This part guides the top of a walking toy's left leg straight up and down, 4.5 mm each way, and carries two more links with it. x runs outward from the robot's middle, y rearward, z up from the crankshaft; values in mm, at mid-travel.

Fixed guides on the gearbox: two pegs, 5 across, at y = 0, z = 30 and 61.5. Each has a 7.5 mm shoulder at x = 22.45 and an 8 mm washer head at x = 25.25.

Links, which pivot on this part:
- leg: eye 5.15, x = 28.2 to 32.2, at y = 0, z = 48.5
- levelling bar: eye 5.15, x = 28.2 to 31.2, at y = 19, z = 33.5
- arm link: eye 5.25, x = 29.3 to 31.8, at y = -10, z = 42.5

Room for its body, except at the three pivots: x = 21 to 27.5, and above z = 10 at the lowest point of travel.

Loads: the leg can press inward with 83 N; the bar pulls upright with 5 N.

100,000 a year. Little grease, some dust.

Two slots on the two fixed pegs give a straight path without a separate rail. The bar's 5 N acts 19 mm off the line and tries to tip the slider with 95 N mm; guides 31.5 mm apart hold that with 3 N each.

I mould it in acetal, for low friction with hardly any grease. The plate is 2.5 mm thick, which leaves 0.25 mm to the shoulders and 0.05 to the washers. The slots are 5.15 mm wide and allow 5.2 mm of travel each way, 0.7 more than needed, so the slider never hits its ends.

Three 5 mm pegs on 7.5 mm shoulders carry the links, cored for even walls. A washer screw in the leg's peg keeps the leg on.

The side load is the tight case. At the bottom of travel the upper guide takes 37 N on the two strips beside its slot, about 7 mm from their lower ends. Their section modulus is 4.9 mm³ together. That is 53 MPa, under acetal's yield but to be tested.

The model, in CadQuery:

```python
"""Left slider, at mid-travel. Here z = 0 lies 143.5 below the crankshaft; x and y are the brief's."""

import math
import cadquery as cq

PLAY = 0.25
PILOT = 2.05
PEG_D = 5.0
EYE_D = 5.25
STUD_D = 7.5
CLOSE_EYE, SNUG = 5.15, 0.05  # eyes and slots that keep the sole level; the end play on the side that the weight loads
PIVOT_Z = 192
THROW = 4.5
BAR_Y = 19
BAR_DROP = 15
BAR_T = 3
BAR_TOP = (BAR_Y, PIVOT_Z - BAR_DROP)
LINK_X = 29.3
LINK_T = 2.5
LINK_PEG = (-10, 186)
SLIDER_X, SLIDER_GUIDES, SLOT_SPARE = 22.7, (173.5, 205), 0.7
SLIDER_PLATE = [(-14.5, 181), (-4, 173), (4, 172.8), (23.2, 172.8), (23.2, 181.2), (14, 182.3), (4, 197), (4, 199), (-4, 199), (-14.5, 190.5)]
CARRIER_X = 28.2
CARRIER_T = 4


def stud(at, root, shoulder, tip, d=STUD_D):
    """A cored pivot peg on a shoulder."""
    draft = math.tan(math.radians(0.6))
    profile = [
        (root, PILOT / 2 - (tip - root) * draft),
        (root, d / 2 + (shoulder - root) * draft),
        (shoulder, d / 2),
        (shoulder, PEG_D / 2),
        (tip - 0.3, PEG_D / 2 - 0.03),
        (tip, PEG_D / 2 - 0.3),
        (tip, PILOT / 2),
    ]
    return cq.Workplane("XY", origin=(0, *at)).polyline(profile).close().revolve(360, (0, 0, 0), (1, 0, 0))


def make_slider():
    low, high = SLIDER_GUIDES
    travel = THROW + SLOT_SPARE
    pegs = [((0, PIVOT_Z), CARRIER_X, CARRIER_T + SNUG), (BAR_TOP, CARRIER_X, BAR_T + 0.8), (LINK_PEG, LINK_X, LINK_T + 1.3)]
    width = EYE_D + 4.6

    plate = (
        cq.Workplane("YZ", origin=(SLIDER_X, 0, 0))
        .polyline(SLIDER_PLATE)
        .close()
        .extrude(LINK_T)
        .edges(cq.selectors.NearestToPointSelector((SLIDER_X + LINK_T / 2, 14, 182.3)))
        .fillet(3)
        .edges("|X and <Y")
        .fillet(3)
        .edges("|X and >Y")
        .fillet(4)
    )
    rail = (
        cq.Workplane("YZ", origin=(SLIDER_X, 0, 0))
        .center(0, (low + high) / 2)
        .slot2D(high - low + 2 * travel + width, width, 90)
        .extrude(LINK_T)
    )
    slots = (
        cq.Workplane("YZ", origin=(SLIDER_X - 1, 0, 0))
        .pushPoints([(0, z) for z in SLIDER_GUIDES])
        .slot2D(2 * travel + CLOSE_EYE, CLOSE_EYE, 90)
        .extrude(LINK_T + 2)
    )
    slider = plate.union(rail).cut(slots)

    for at, x, long in pegs:
        slider = slider.union(stud(at, SLIDER_X + LINK_T, x - PLAY, x + long))
    pilots = (
        cq.Workplane("YZ", origin=(SLIDER_X - 1, 0, 0))
        .pushPoints([at for at, *_ in pegs])
        .circle((PILOT - 0.1) / 2)
        .extrude(LINK_T + 2)
    )
    return slider.cut(pilots)


result = make_slider()
```
